Where a crossbeam lands on a crawler's side frame, this part stiffens the frame from inside. The frame is a channel open at the bottom, 204 mm wide inside, with 18 mm inner bend radii. Measured from the track tensioner's axis, which lies midway between the walls, the roof is 63 mm up. The inner wall has a welded seam 64 mm below the axis. A spring assembly of 120 mm diameter passes through along the axis during assembly, and stays there. Four guide bars, 30 wide and 12 high, end against the foremost of these parts, centred 87 mm to each side and 37.5 mm above and below the axis. The track's horns pass 172 mm below the axis. A beam end brings down up to 15 kN, shared by two of these parts. The yearly need is 800.

The part must tie both walls and the roof together and still let a 120 mm spring through. A 10 mm plate of S355, laser-cut and welded to the walls and the roof, does this.

The opening is 130 mm in diameter, 5 mm clear of the spring on each side. Its edge would come 2 mm above the roof line and leave two thin points of steel there. An 80 mm wide slot up to the roof removes them, and the plate becomes a U. Each leg is 37 mm wide at its narrowest. If the inner leg takes the plate's whole 7.5 kN, the stress is 20 MPa.

The legs leave solid steel behind the guide bars' ends. The lower edge is 119 mm below the axis, so the plate crosses the seam in the inner wall and is welded to both of its parts, and it stays 53 mm above the horns. The upper corners are cut off by 22 mm to clear the bends.

The part in OpenSCAD (millimetres):

```openscad
// Front diaphragm.

$fn = 180;

IDLER_Z = 244;
FRAME_W = 220;
FRAME_T = 8;
FRAME_TOP = 315;
BULKHEAD_SNIPE = 22;
DIAPHRAGM_T = 10;
FRONT_DIAPHRAGM_BOTTOM = 125;
SPRING_WAY_D = 130;
SPRING_WAY_W = 80;
INSIDE_W = FRAME_W - 2 * FRAME_T;

// The room in the channel above a height, about the tensioner's axis.
module channel_inside(bottom) {
    w = INSIDE_W / 2;
    top = FRAME_TOP - FRAME_T - IDLER_Z;
    low = bottom - IDLER_Z;
    polygon([
        [-w, low],
        [w, low],
        [w, top - BULKHEAD_SNIPE],
        [w - BULKHEAD_SNIPE, top],
        [-w + BULKHEAD_SNIPE, top],
        [-w, top - BULKHEAD_SNIPE]
    ]);
}

linear_extrude(DIAPHRAGM_T)
    difference() {
        channel_inside(FRONT_DIAPHRAGM_BOTTOM);
        circle(d = SPRING_WAY_D);
        translate([-SPRING_WAY_W / 2, 0])
            square([SPRING_WAY_W, SPRING_WAY_D]);
    }
```
